Two bronze wheels, each of 30 right-hand teeth, module 1.5 and 10 mm wide, turn the latches of a robot tool, both the same way. Each needs a driving gear on a common Ø7.96 shaft whose axis passes 31.5 mm from the wheel's. Along the shaft, from the wheel's axis, a Ø3 cross hole lies 15 mm inboard, and the thrust flange of the shaft's bush 11 mm outboard. With the latches open, the cross holes point toward the wheels' side, square to the wheels' axes, and each wheel turns a gap between two teeth to the shaft. A latch takes 4 Nm, at most 8 Nm, and must stay put without current or a brake. The shaft turns at 150 rpm for a few seconds at a time, in a dry housing. Two are made a year.

Holding without a brake points to a single-start worm. The wheel's pitch radius is 22.5 mm, so the 31.5 mm centre distance leaves a worm of 18 mm pitch diameter. Its lead of 4.7 mm gives an angle of 4.8°, below the friction angle of about 7° for a coefficient of 0.12, so the wheel can't drive it back.

It is turned from 303 stainless, which runs well against bronze, and the thread is cut on the same lathe. The threaded length is 20 mm. Its ends are bevelled at 45° down to the Ø14 hub, so the thread runs out blunt and not in a feather edge.

The outboard hub ends 0.2 mm short of the bush flange and takes thrust there. Each wheel pushes with 8 Nm / 22.5 mm = 356 N, both the same way, so one flange takes 712 N. The inboard hub carries the reamed hole for a Ø3 pin. It is in line with the thread's middle halfway along the threaded length, so that the thread meets the wheel's gap and both latches keep step. Through the pins one worm's thrust reaches the other, which alone gives each pin 25 MPa of shear.

CAD program (CadQuery, mm):

```python
"""Latch worm."""

import math
import cadquery as cq

END_PLAY = 0.2  # at each thrust face of a plain bearing
LEAD_IN = 0.4
LATCH_X = 61
LATCH_MODULE = 1.5
LATCH_WORM_D = 18
CROSS_D = 8
LUG_X = (74, 84)
CROSS_BUSH = (8, 12, 12, 16, 2)
WORM_PIN_X = 15  # inward from the middle of the worm
WORM_HUB_D, WORM_HALF, WORM_BEVEL = 14, 10, 3.5  # the thread's ends are bevelled down to the hub, so that they run out blunt


def worm_thread(body, module, pitch_d, half):
    """Cuts a right-hand single-start worm along Z, with the middle of a thread on +X at z = 0."""
    lead, slope = math.pi * module, math.tan(math.radians(20))
    flank = [(pitch_d / 2 + h * module, lead / 4 + 0.05 + h * module * slope) for h in (-1.25, 1.2)]
    groove = cq.Workplane("XZ").polyline(flank + [(r, -w) for r, w in flank[::-1]]).close()
    helix = cq.Wire.makeHelix(lead, lead, pitch_d / 2)
    one_turn = groove.sweep(cq.Workplane(obj=helix), isFrenet=True)
    turns = math.ceil(half / lead + 0.5)
    for k in range(-turns - 1, turns):
        body = body.cut(one_turn.translate((0, 0, (k + 0.5) * lead)))
    return body


tip, hub, crest, end = LATCH_WORM_D / 2 + LATCH_MODULE, WORM_HUB_D / 2, WORM_HALF - WORM_BEVEL, LUG_X[0] - CROSS_BUSH[4] - END_PLAY - LATCH_X
bore = CROSS_D / 2
blank = (
    cq.Workplane("XZ")
    .polyline([
        (bore, -19 + LEAD_IN), (bore + LEAD_IN, -19),
        (hub - 0.5, -19), (hub, -19 + 0.5),
        (hub, -WORM_HALF), (tip, -crest), (tip, crest), (hub, WORM_HALF),
        (hub, end), (bore, end),
    ])
    .close()
    .revolve(360, (0, 0), (0, 1))
)
worm = worm_thread(blank, LATCH_MODULE, LATCH_WORM_D, WORM_HALF)

# reamed pin hole across the hub, with a lead-in on the +X side
pin_r, pin_lead = 3 / 2, LEAD_IN / 2
pin_hole = (
    cq.Workplane("XZ", origin=(hub, 0, -WORM_PIN_X))
    .polyline([(0, 0), (0, pin_r + pin_lead), (-pin_lead, pin_r), (-WORM_HUB_D, pin_r), (-WORM_HUB_D, 0)])
    .close()
    .revolve(360, (0, 0), (1, 0))
)

result = worm.cut(pin_hole)
```
